Where the power cable leaves a servo motor, its cores need a sealed cover that also holds the cable. The wiring is finished first, so the cover must go on over it from above.

Datum: the housing's flat, midway between two M2.5 threads that lie at (0, ±8.3); x runs rearward. The threads are 3.7 deep. A rubber gasket on the flat is 1.5 thick and should work at 1.2. Three cores rise through a slot at (7.5, 4.2), 8.4 across the motor and 5 along it. An earth screw and lug at (6.7, -6.5) stand 3.5 high.

The cable, 7.5 across, leaves forward with its axis 6.5 above the flat. It wears a rubber grommet, and behind that a crimp ring with a flange 1.2 thick, 11.7 wide and 9.75 high. Hold that flange against a 50 N pull, and against push and twist. The housing ends at x = 14, and nothing may rise above 20. Expect dust and water jets, as the motor's body is rated IP65, and about 90 °C. 100,000 a year.

Since the cover is lowered over finished wiring, the cable's notch is open at the bottom: an arch of 4.35 mm radius that squeezes the grommet as the screws pull down. Flame-retardant glass-filled nylon insulates, bears the heat and moulds in one piece, with a core forming the notch.

The shell is 26 long, 25 wide and 11.5 high with 1.6 mm walls. Behind the notch, two ribs hang from the roof, each with a 1.25 mm groove. The flange's edges stand 0.8 mm deep in them. At 50 N that is about 3 MPa, passed forward into the front wall. The square flange can't turn between the ribs.

Columns round the two screws keep them out of the wiring room. Their seats at 7.1 mm open to the sides and let an M2.5 x 12 screw use the full thread. Below, collars stand out 1.2 mm and land on the housing, so the gasket is squeezed to 1.2 and no further, as long as the screws don't crush them. Each collar has 10 mm² of nylon, so drive the screws to 0.2 N·m: that pulls about 400 N, or 40 MPa on the collar at most. Whether gasket and grommet keep out a water jet, a test on the first motors must show.

The model, in build123d:

```python
"""Power outlet. z = 0 is its underside on the squeezed gasket, 1.2 above the housing's flat; x and y are as on the flat."""

from math import radians, tan
from build123d import *

PLASTIC_DRAFT = 1
RIB_DRAFT = 0.5
CLEAR = {2: 2.4, 2.5: 2.9, 3: 3.4}
GASKET_SET = 1.2
STOP_WALL = 0.85
OUTLET_WALL = 1.6
LEAD_H = 5.3
POWER_D = 7.5
GROMMET_WALL = 0.6
NOTCH_DRAFT = 2
CRIMP_X = 2.9
CRIMP_T = 1.2
CRIMP_EAR = 2.1
CRIMP_PLAY = 0.05
ANCHOR_CLEAR, ANCHOR_W, ANCHOR_BACK = 1.3, 2.2, 1.4  # ribs that hold the ears
POWER_FRONT, POWER_REAR = -14.5, 11.5
POWER_W, POWER_END_W, POWER_H, POWER_DRAFT = 25, 23, 11.5, 4
POWER_SCREWS = [(0, 8.3), (0, -8.3)]
POWER_SEAT = 7.1
ON_FLOOR = (Align.CENTER, Align.CENTER, Align.MIN)


def slope(angle):
    return tan(radians(angle))


def power_outline(inset=0):
    front, rear, end, middle = POWER_FRONT + inset, POWER_REAR - inset, POWER_END_W / 2 - inset, POWER_W / 2 - inset
    with BuildSketch() as outline:
        Polygon((front, -end), (0, -middle), (rear, -end), (rear, end), (0, middle), (front, end), align=None)
        fillet(outline.vertices().filter_by(lambda corner: abs(corner.X) > 1), 1.8 - inset / 2)
        fillet(outline.vertices().filter_by(lambda corner: abs(corner.X) < 1), 20)
    return outline.sketch


POWER_ENTRY = (POWER_FRONT + 0.2, 0)


def arch_outline(radius):
    """Round over the lead and open downward, so that an outlet is lowered over the finished wiring."""
    spread = LEAD_H * slope(NOTCH_DRAFT)
    with BuildSketch() as arch:
        with BuildLine():
            Polyline((-radius, LEAD_H), (-radius - spread, 0), (radius + spread, 0), (radius, LEAD_H))
            CenterArc((0, LEAD_H), radius, 0, 180)
        make_face()
    return arch.sketch


def lead_notch(entry, lead_d):
    with BuildPart() as notch:
        with BuildSketch(Plane.YZ.offset(entry[0] - 1)):
            with Locations((entry[1], 0)):
                add(arch_outline(lead_d / 2 + GROMMET_WALL))
        extrude(amount=CRIMP_X + 1)
    return notch.part


def ear_ribs(entry, lead_d, top):
    """Two grooved ribs hold the crimp ring's ears from the front and from behind"""
    x, y = entry
    with BuildPart() as ribs:
        with BuildSketch(Plane.XY.offset(top)):
            with Locations(*[(x, y + side * (lead_d / 2 + ANCHOR_CLEAR + ANCHOR_W / 2)) for side in (-1, 1)]):
                Rectangle(CRIMP_X + CRIMP_T + ANCHOR_BACK, ANCHOR_W, align=(Align.MIN, Align.CENTER))
            with Locations((x + CRIMP_X + CRIMP_T / 2, y)):
                Rectangle(CRIMP_T + CRIMP_PLAY, lead_d + 2 * (CRIMP_EAR + CRIMP_PLAY), mode=Mode.SUBTRACT)
        extrude(amount=-top, taper=RIB_DRAFT)
    return ribs.part


def power_room():
    """The power outlet's inside, between two screw columns"""
    with BuildPart() as room:
        extrude(power_outline(OUTLET_WALL), POWER_H - OUTLET_WALL, taper=POWER_DRAFT)
        with BuildSketch(Plane.XY.offset(POWER_H)):
            for x, y in POWER_SCREWS:
                SlotCenterPoint((x, 1.5 * y), (x, y), 8)
        extrude(amount=-POWER_H, taper=PLASTIC_DRAFT, mode=Mode.SUBTRACT)
        add(ear_ribs(POWER_ENTRY, POWER_D, POWER_H), mode=Mode.SUBTRACT)
    return room.part


with BuildPart() as outlet:
    extrude(power_outline(), POWER_H, taper=POWER_DRAFT)
    fillet(outlet.edges().group_by(Axis.Z)[-1], 0.6)
    add(power_room(), mode=Mode.SUBTRACT)
    # screw seats, open to the sides
    with BuildSketch(Plane.XY.offset(POWER_H)):
        for x, y in POWER_SCREWS:
            SlotCenterPoint((x, 1.5 * y), (x, y), 6)
    extrude(amount=POWER_SEAT - POWER_H, taper=PLASTIC_DRAFT, mode=Mode.SUBTRACT)
    # stop collars and screw holes
    with Locations(*[(x, y, -GASKET_SET) for x, y in POWER_SCREWS]):
        Cylinder(CLEAR[2.5] / 2 + STOP_WALL, GASKET_SET, align=ON_FLOOR)
        Cone(CLEAR[2.5] / 2, CLEAR[2.5] / 2 - 0.1, GASKET_SET + POWER_SEAT, align=ON_FLOOR, mode=Mode.SUBTRACT)
    add(lead_notch(POWER_ENTRY, POWER_D), mode=Mode.SUBTRACT)

result = outlet.part
```
